Design the compound gear that drives the output wheel of a hobby servo. It spins on a fixed 2 mm steel pin, and heights count from its lower end, which stands on the top of the first gear, turning separately on the same pin. On one side, 11.1 mm away, is the output wheel: 27 teeth, module 0.6, 25 degrees, shift -0.25, from -1.0 to 4.8 mm. Above that wheel rises its shaft, 6.9 mm across. On the other side, 9.0 mm away, a 9-tooth pinion of module 0.4, 25 degrees, shift +0.3, brings the drive in between 4.8 and 8.5 mm. A cover lies at 8.6 mm. At stall the output mesh carries 102 N tangentially. Speed is up to 226 rpm, with grease, and 200,000 are needed each year.

Strength comes first, since 102 N is a lot for moulded teeth. The gear is injection moulded in PA6-GF30. Its 10-tooth pinion meshes over 4.8 mm and has a shift of +0.25 for thicker roots, with 1.4 mm of wall between them and the bore.

The 36-tooth wheel goes on top, from 5.1 to 8.3 mm. It is 14.96 mm across, so it must overlap the output wheel, and it passes 0.3 mm above it. It clears the output shaft by about 0.2 mm.

A dish 1.2 mm deep in the top face brings the thick wheel down to a 2.0 mm web, nearer to the section of its rim, which helps it cool evenly. Three gates stand on sunk pads in the dish, so their pips do not rise above the face.

The bore is 2.04 mm and runs the full 8.3 mm, which limits how far the gear can lean.

CAD program (FreeCAD, mm):

```python
"""Third gear. Here z counts from the bottom of the servo's case, so the gear's lower end, height 0 in the brief, lies at z = 24.4."""

import math
import FreeCAD as App
import Part
from FreeCAD import Vector

DRAFT = 0.5
SLOPE = math.tan(math.radians(DRAFT))
LEAD_IN = 0.3
FINE_LEAD_IN = 0.2
EDGE_BREAK = 0.1
DIMPLE_DEPTH = 0.3
ROOT_CLEARANCE = 0.25  # in modules, like shift, addendum and dedendum
FLANK_ARCS = ((0, 0.04, 0.12), (0.12, 0.26, 0.45), (0.45, 0.7, 1))  # three arcs follow each involute, through these shares of its height


def stage(pinion, wheel, module, pressure_angle, shift, backlash, stub=0.9, wheel_addendum=1):
    """The pinion is shifted out and the wheel in by the same amount; a stub pinion keeps its tip lands; the backlash comes off the wheel."""
    return ((pinion, module, pressure_angle, shift, stub, wheel_addendum + ROOT_CLEARANCE, 0),
            (wheel, module, pressure_angle, -shift, wheel_addendum, stub + ROOT_CLEARANCE, backlash))


THIRD_WHEEL = stage(9, 36, 0.4, 25, 0.3, 0.04)[1]
THIRD_PINION = stage(10, 27, 0.6, 25, 0.25, 0.045)[0]


def tip_radius(teeth):
    count, module, pressure_angle, shift, addendum, dedendum, backlash = teeth
    return module * (count / 2 + addendum + shift)


THIRD_WHEEL_Z = (29.5, 32.7)
FIRST_TOP = 24.4
DISH_D, DISH_DEPTH = (4.6, 10.6), 1.2
GEAR_GATES, GEAR_GATE_D, GATE_SEAT_D = 3, 0.6, 1.6
THIRD_GATE_R = 2.9
MIDDLE_PIN = (2, 16)
BORE_PLAY = 0.04
THIRD_BORE = MIDDLE_PIN[0] + BORE_PLAY


def revolved(points):
    """Revolves a closed outline of (radius, z) about the z axis."""
    outline = [Vector(r, 0, z) for r, z in points]
    face = Part.Face(Part.makePolygon(outline + outline[:1]))
    return face.revolve(Vector(0, 0, 0), Vector(0, 0, 1), 360)


def turn(profile, x=0.0, y=0.0):
    """Revolves a profile of (diameter, z) about the upright through x, y; it is closed along the axis."""
    ends = [(0, profile[-1][1]), (0, profile[0][1])]
    return revolved([(d / 2, z) for d, z in profile] + ends).translated(Vector(x, y, 0))


def boss(d, root, end):
    """Profile of a drafted boss that is d across at its end."""
    return [(d + 2 * SLOPE * abs(end - root), root), (d, end)]


def seat(d, mouth, floor, lead_in=LEAD_IN):
    """Profile of a parallel seat with a chamfered mouth."""
    return [(d + 2 * lead_in, mouth), (d, mouth + math.copysign(lead_in, floor - mouth)), (d, floor)]


def cored(d, mouth, floor, lead_in=LEAD_IN):
    """Profile of a drafted hole with a chamfered mouth, d across at its floor."""
    return seat(d + 2 * SLOPE * abs(mouth - floor), mouth, floor, lead_in)[:2] + [(d, floor)]


def polar(r, angle):
    return Vector(r * math.cos(angle), r * math.sin(angle), 0)


def gate_ring(radius):
    return [polar(radius, 2 * math.pi * k / GEAR_GATES) for k in range(GEAR_GATES)]


def toothed(teeth, z):
    """Involute teeth with round roots, one tooth on +x."""
    count, module, pressure_angle, shift, addendum, dedendum, backlash = teeth
    alpha, pitch = math.radians(pressure_angle), 2 * math.pi / count
    base, tip = module * count / 2 * math.cos(alpha), tip_radius(teeth)
    root = tip - (addendum + dedendum) * module
    foot = root + ROOT_CLEARANCE * module
    start = max(base, foot)

    def half_tooth(r):
        roll = math.acos(min(base / r, 1))
        return (math.pi / 2 + 2 * shift * math.tan(alpha) - backlash / module) / count + math.tan(alpha) - alpha - math.tan(roll) + roll

    tooth = []
    for side in (-1, 1):
        for shares in FLANK_ARCS:
            radii = [start + share * (tip - start) for share in shares]
            tooth.append(Part.Arc(*[polar(r, side * half_tooth(r)) for r in radii]).toShape())
        if foot < base:
            tooth.append(Part.makeLine(*[polar(r, side * half_tooth(r)) for r in (foot, base)]))
    tooth.append(Part.Arc(*[polar(tip, side * half_tooth(tip)) for side in (-1, 0, 1)]).toShape())
    tooth.append(Part.Arc(polar(foot, half_tooth(foot)), polar(root, pitch / 2), polar(foot, pitch - half_tooth(foot))).toShape())

    edges = [edge.rotated(Vector(0, 0, 0), Vector(0, 0, 1), k * 360 / count) for k in range(count) for edge in tooth]
    face = Part.Face(Part.Wire(Part.sortEdges(edges)[0]))
    return face.translated(Vector(0, 0, z))


def break_teeth(gear, tip, z, way, size):
    """Chamfers the tooth ends at height z, which look along way, so that they slide into mesh."""
    return gear.cut(revolved([(tip - 2 * size, z + way * size), (tip + size, z + way * size), (tip + size, z - 2 * way * size)]))


def gear_bore(d, low, high):
    return turn([*seat(d, low, high - EDGE_BREAK, FINE_LEAD_IN), (d + 2 * EDGE_BREAK, high)])


low, high = THIRD_WHEEL_Z
gear = toothed(THIRD_PINION, FIRST_TOP).extrude(Vector(0, 0, low - FIRST_TOP))
gear = break_teeth(gear, tip_radius(THIRD_PINION), FIRST_TOP, -1, LEAD_IN)
gear = gear.fuse(toothed(THIRD_WHEEL, low).extrude(Vector(0, 0, high - low)))
gear = gear.cut(turn(cored(DISH_D[1], high, high - DISH_DEPTH)))
gear = gear.fuse(turn(boss(DISH_D[0], high - DISH_DEPTH, high))).removeSplitter()
gear = gear.cut(gear_bore(THIRD_BORE, FIRST_TOP, high))
# the gates' pips stand on sunk pads in the dish
pad_top = high - DIMPLE_DEPTH
pip = [*boss(GATE_SEAT_D, high - DISH_DEPTH, pad_top), (GEAR_GATE_D, pad_top), (GEAR_GATE_D, high)]
gear = gear.multiFuse([turn(pip, gate.x, gate.y) for gate in gate_ring(THIRD_GATE_R)])

result = gear.removeSplitter()
Part.show(result)
```
